On top of a robot mower, a fixed console (lid and stop button) looks out through a floating body. Design the trim between them, which moves with the body. Datum: ground under the rear axle; X forward, Y left, Z up, mm.

- Cover: it surrounds your part, its face falling from about Z242 at the tail to Z213 at the nose. Its opening runs smoothly near (−76,0), (−68,±95), (−35,±114), (100,±122), (235,±118), (285,±58), (287,0). Keep a 0.4 seam.
- Body shell below: 3.5 mm screws come up at (60,±113) and (222,±109), from seats 15 below the cover's face. Its opening is X−59 to 267, half width 104 at X100.
- Console: X−23 to 240; half width 52 at X−22, 69 at X120, 57 at X232, all measured before its corners are rounded: radius about 15 at the tail, 35 at the nose.

The body can move 7 back, and 3.5 forward or sideways, without touching the console. Hands reach in to press the button. Full sun, rain, no paint. 20,000 a year.

The gap to the console must stay open at every end of the float, yet look tidy. So the part is a ring with a funnel: a narrow border flush with the cover, then a slope down toward the console.

The funnel's foot runs from X−34 to about X250, with a half width of about 76 beside the console's widest place. That leaves about 10 mm at the nose, where the body can come 7 mm closer, and about 7 mm at the sides for 3.5 mm. The slope also gives fingers room at the button.

The outer edge follows the cover's own height all round, so the 0.4 mm seam shows no step. Four bosses hang down to the shell's seats and take screws from below; none is seen.

ASA keeps its colour outdoors without paint. The wall is 3 mm. The cavity forms the whole visible face, and the gate hides in the seam at the nose.

The part in CadQuery (millimetres):

```python
"""Surround."""

import math
import cadquery as cq

DRAFT = 1
MID = (3.5, 13, 2.8, 3.9, 7)
PILOT = 2
BOSS = 4


def lean(height, angle=DRAFT):
    return height * math.tan(math.radians(angle))


def pin(x, y, d, z, height, draft=DRAFT):
    """A round post or hole, d across at z, narrowing upward by the draft."""
    return cq.Solid.makeCone(d / 2, d / 2 - lean(height, draft), height, cq.Vector(x, y, z), cq.Vector(0, 0, 1))


COVER_WALL = 3
COVER_NET = [
    [(-98, 0, 234), (-97, 45, 234), (-95, 95, 236), (-91, 114, 237), (-87, 123, 238), (-84, 127, 238), (-80, 130, 238)],
    [(-83, 0, 242), (-82, 45, 242), (-80, 95, 242), (-77, 115, 241), (-74, 124, 240), (-72, 128, 239), (-70, 132, 238)],
    [(-50, 0, 245), (-50, 50, 245), (-50, 104, 245), (-48, 120, 242), (-47, 128, 240), (-46, 132, 239), (-46, 135, 237)],
    [(10, 0, 245), (10, 60, 245), (10, 118, 244), (10, 129, 241), (10, 136, 238), (10, 139, 236), (10, 142, 233)],
    [(80, 0, 243), (80, 60, 243), (80, 120, 241), (80, 134, 235), (80, 144, 230), (80, 148, 227), (80, 151, 224)],
    [(140, 0, 238), (140, 60, 238), (140, 120, 235), (140, 138, 227), (140, 151, 221), (140, 156, 217), (140, 159, 213)],
    [(195, 0, 232), (195, 60, 232), (195, 120, 228), (194, 141, 216), (193, 157, 208), (192, 162, 204), (192, 165, 199)],
    [(245, 0, 223), (245, 60, 223), (245, 121, 219), (243, 145, 201), (241, 164, 195), (240, 168, 189), (239, 171, 183)],
    [(287, 0, 213), (287, 60, 213), (285, 123, 209), (281, 147, 185), (277, 169, 180), (273, 173, 173), (269, 176, 166)],
    [(328, 0, 200), (327, 60, 200), (324, 124, 196), (317, 148, 169), (308, 173, 164), (296, 178, 151), (286, 180, 139)],
    [(372, 0, 181), (371, 60, 181), (366, 123, 178), (353, 148, 153), (340, 175, 146), (314, 182, 130), (292, 183, 120)],
    [(412, 0, 162), (411, 60, 162), (402, 119, 158), (386, 147, 143), (364, 177, 131), (328, 184, 118), (295, 185, 113)],
]


def corners(points, radii, most=0.34):
    """A control polygon whose inner corners are blended over the given lengths."""
    out = [points[0]]
    for a, b, c, r in zip(points, points[1:], points[2:], radii):
        out += [b + (a - b) * min(r / (a - b).Length, most), b, b + (c - b) * min(r / (c - b).Length, most)]
    return out + [points[-1]]


def refined(points, closed=False):
    """The same cubic B-spline on twice as many control points."""
    if closed:
        around = zip(points[-1:] + points[:-1], points, points[1:] + points[:1])
        return [q for a, b, c in around for q in ((a + b * 6 + c) * 0.125, (b + c) * 0.5)]
    inner = [q for a, b, c in zip(points, points[1:], points[2:]) for q in ((a + b * 6 + c) * 0.125, (b + c) * 0.5)]
    return [points[0], (points[0] + points[1]) * 0.5, *inner, points[-1]]


def flipped(p):
    return cq.Vector(p.x, -p.y, p.z)


def turned(grid):
    return [list(row) for row in zip(*grid)]


def sunk(grid, depth):
    """The grid of closed rows moved along its normals: the other face of a wall."""
    def normal(i, j):
        row = grid[i]
        along = row[(j + 1) % len(row)] - row[j - 1]
        return (grid[min(i + 1, len(grid) - 1)][j] - grid[max(i - 1, 0)][j]).cross(along).normalized()
    return [[p + normal(i, j) * depth for j, p in enumerate(row)] for i, row in enumerate(grid)]


def curve(points):
    """The clamped cubic B-spline on these control points, drawn through its knots."""
    n = len(points)
    knots = [0] * 4 + [k + 2 for k in range(n - 4)] + [n - 1] * 4

    def blend(a, b, low, u, high):
        return a + (b - a) * ((u - low) / (high - low))

    through = [points[0]]
    for i in range(4, n):
        a, b, c = points[i - 3:i]
        k0, k1, u, k3, k4 = knots[i - 2:i + 3]
        through.append(blend(blend(a, b, k0, u, k3), blend(b, c, k1, u, k4), k1, u, k3))
    through.append(points[-1])
    tangents = [(points[1] - points[0]) * 1.5, (points[-1] - points[-2]) * 1.5]
    return cq.Edge.makeSpline(through, tangents, parameters=[float(k) for k in knots[3:n + 1]], scale=False)


def sheet(grid):
    """The smooth face through the curves of a grid."""
    # A first curve slightly out of plane keeps the loft from capping its ends
    first, middle = list(grid[0]), len(grid[0]) // 2
    first[middle] += (grid[1][middle] - first[middle]) * 0.0005
    wires = [cq.Wire.assembleEdges([curve(row)]) for row in [first, *grid[1:]]]
    return cq.Solid.makeLoft(wires).Faces()[0]


def slab(top, bottom):
    """The solid between two grids of the same size."""
    sheets = [sheet(grid) for grid in (top, bottom)]
    rims = [cq.Face.makeRuledSurface(a, b) for a, b in zip(*(s.Edges() for s in sheets))]
    return cq.Solid.makeSolid(cq.Shell.makeShell(sheets + rims)).fix()


def cover_grid():
    rows = [[cq.Vector(*p) for p in row] for row in COVER_NET]
    rows = [refined(refined([flipped(p) for p in row[:0:-1]] + row)) for row in rows]
    return turned([refined(column) for column in turned(rows)])


COVER = sheet(cover_grid())

SURROUND_NET = [
    ((-76, 0), (-61, 0), (-34, 0, 225)), ((-75, 52), (-60, 48), (-34, 32, 225)), ((-68, 95), (-54, 84), (-31, 60, 225)),
    ((-35, 114), (-22, 98), (-6, 68, 224)), ((25, 122), (30, 104), (40, 72, 223)), ((100, 122), (100, 106), (100, 76, 220)),
    ((172, 121), (168, 106), (160, 76, 217)), ((235, 118), (226, 102), (206, 71, 213)), ((272, 102), (257, 88), (241, 58, 209)),
    ((285, 58), (267, 50), (248, 30, 207)), ((287, 0), (269, 0), (250, 0, 207)),
]
SURROUND_SCREWS = [(60, 113), (222, 109)]
SEAT_DEPTH = 15


def crown(x, y):
    """The point of the cover's outer face above that place."""
    line = cq.Edge.makeLine(cq.Vector(x, y, 0), cq.Vector(x, y, 300))
    return sorted(line.split(COVER).Vertices(), key=lambda v: v.Z)[-2].Center()


def surround_ring(rail, grow=0.0):
    half = [cq.Vector(*row[rail]) for row in SURROUND_NET]
    ring = refined(half + [flipped(p) for p in half[-2:0:-1]], True)
    return [p + cq.Vector(0, 0, 1).cross(b - a).normalized() * grow for a, p, b in zip(ring[-1:] + ring, ring, ring[1:] + ring[:1])]


def surround_grid():
    edge, lip = ([cq.Vector(p.x, p.y, crown(p.x, abs(p.y)).z) for p in surround_ring(rail)] for rail in (0, 1))
    return turned([refined(corners(row, [5])) for row in zip(edge, lip, surround_ring(2))])


def left_half(top, bottom, run_on=5):
    """The wall between two ring-shaped grids, from the tail to the nose on the left side."""
    sections = [rows[-run_on:] + rows[:len(rows) // 2 + run_on + 1] for rows in (turned(top), turned(bottom))]
    left = cq.Workplane("XY").box(800, 300, 400, centered=(True, False, False))
    return cq.Workplane(obj=slab(*sections)).intersect(left)


def hung_boss(x, y, seat, top):
    """Screw boss under the cover's face, down to the shell's seat."""
    normal = COVER.normalAt(top)
    if normal.z < 0:
        normal = normal * -1
    above = cq.Workplane(cq.Plane(top - normal * (COVER_WALL / 2), normal=normal)).box(60, 60, 60, centered=(True, True, False))
    return cq.Workplane(obj=pin(x, y, MID[BOSS] - 0.4, seat, SEAT_DEPTH + 5, -DRAFT)).cut(above)


def make_surround():
    top = surround_grid()
    edge, *under = sunk(top, -COVER_WALL)
    surround = left_half(top, [[cq.Vector(p.x, p.y, q.z) for p, q in zip(surround_ring(0, -0.1), edge)], *under])
    seats = []
    for x, y in SURROUND_SCREWS:
        point = crown(x, y)
        seat = round(point.z) - SEAT_DEPTH
        seats.append((x, y, seat))
        surround = surround.union(hung_boss(x, y, seat, point))
    # Cored holes for thread-forming screws, each with a lead-in
    for x, y, seat in seats:
        surround = surround.cut(cq.Workplane(obj=pin(x, y, MID[PILOT] + 0.2 * 0.5, seat, 11, 0.5)))
        surround = surround.cut(cq.Workplane(obj=pin(x, y, MID[0] + 0.2, seat, 0.7, 45)))
    return surround.mirror("XZ", union=True)


result = make_surround()
```
